On each side of a powered suit's hip belt, webbing has to be joined to a metal stiffener. This flexible part does that and lies between the stiffener and the wearer's hip pad.

Datum: the hip pad's centre; x rearward, y up.

- Hip pad: 120 × 102 mm, held by hook-and-loop tape.
- Stiffener: lies within x -55 to 33 and y -29 to 52. It has 4 mm rivets with 7 mm heads at (-19, 44), (-3, 44), (18, -11), (4, -19), (-21, -9) and (-45, -4).
- The stiffener's screws, with 9 mm washers, are at (23.1, 0.4), (17.4, 21.6) and (11.7, 42.9). They must seat on metal and be reached from the pad's side.
- Webbing of 25 and 38 mm is stitched on round the edge. Together the straps may pull 245 N.
- Sweat and abrasion; 400 a year.

It must bend with the hip, take stitches and hold rivets, so it is a single layer of coated cloth, 2 mm thick. Laser cutting makes outline and holes in one pass and needs no die for 400 pieces a year. The coating must be polyurethane, not PVC, which gives off toxic hydrogen chloride under the laser.

At 146 × 110 mm the panel overlaps the pad all round and covers the stiffener's edges. It leaves 40 mm of free cloth behind the stiffener and 26 mm below it, where the webbing can be stitched without a needle meeting metal. In front only 18 mm is free, too little for the belt's 38 mm ends, so all webbing is stitched on before the panel is riveted to the stiffener. The corners are rounded to 24 mm so that they don't curl or dig in.

Six 4.1 mm holes take the rivets. Shared evenly, 245 N is 41 N a rivet, or about 5 MPa on the edge of its hole. Three 10 mm holes let the washers through, so the screws clamp metal to metal and the cloth can't creep and loosen them.

CAD program (FreeCAD, mm):

```python
"""Belt panel."""

import math

import FreeCAD as App
import Part
from FreeCAD import Vector

ARM_TILT = 15
TOWER_PITCH = 22
BRIDGE_AT = (53, 3)
PANEL_T = 2
HIP_PAD_L = 146
HIP_PAD_H = 110
HIP_PAD_AT = (33, -5)
BELT_RIVETS = [(14, 39), (30, 39), (51, -16), (37, -24), (12, -14), (-12, -9)]
RIVET_HOLE = 4.1


def polar(radius, angle, centre=(0, 0)):
    return (centre[0] + radius * math.cos(math.radians(angle)),
            centre[1] + radius * math.sin(math.radians(angle)))


def drill(piece, z, points, diameter, depth):
    """Holes from a face at height z down into the piece."""
    holes = [Part.makeCylinder(diameter / 2, depth, Vector(x, y, z), Vector(0, 0, -1)) for x, y in points]
    return piece.cut(holes)


TOWERS = [(0, k * TOWER_PITCH) for k in (-1, 0, 1)]
BRIDGE_SCREWS = [(BRIDGE_AT[0], BRIDGE_AT[1] + y) for _, y in TOWERS]
BELT_SCREWS = [polar(math.hypot(u, v), math.degrees(math.atan2(v, u)) + ARM_TILT) for u, v in BRIDGE_SCREWS]


def rounded(length, width, radius, height):
    block = Part.makeBox(length, width, height, Vector(-length / 2, -width / 2, 0))
    corners = [e for e in block.Edges if e.BoundBox.ZLength > height / 2]
    return block.makeFillet(radius, corners)


def make_belt_panel():
    piece = rounded(HIP_PAD_L, HIP_PAD_H, 24, PANEL_T)
    heads, rivets = ([(y - HIP_PAD_AT[0], z - HIP_PAD_AT[1]) for y, z in places] for places in (BELT_SCREWS, BELT_RIVETS))
    piece = drill(piece, PANEL_T, rivets, RIVET_HOLE, PANEL_T)
    piece = drill(piece, PANEL_T, heads, 10, PANEL_T)  # the belt's screws are reached through it
    return piece


result = make_belt_panel()
Part.show(result)
```
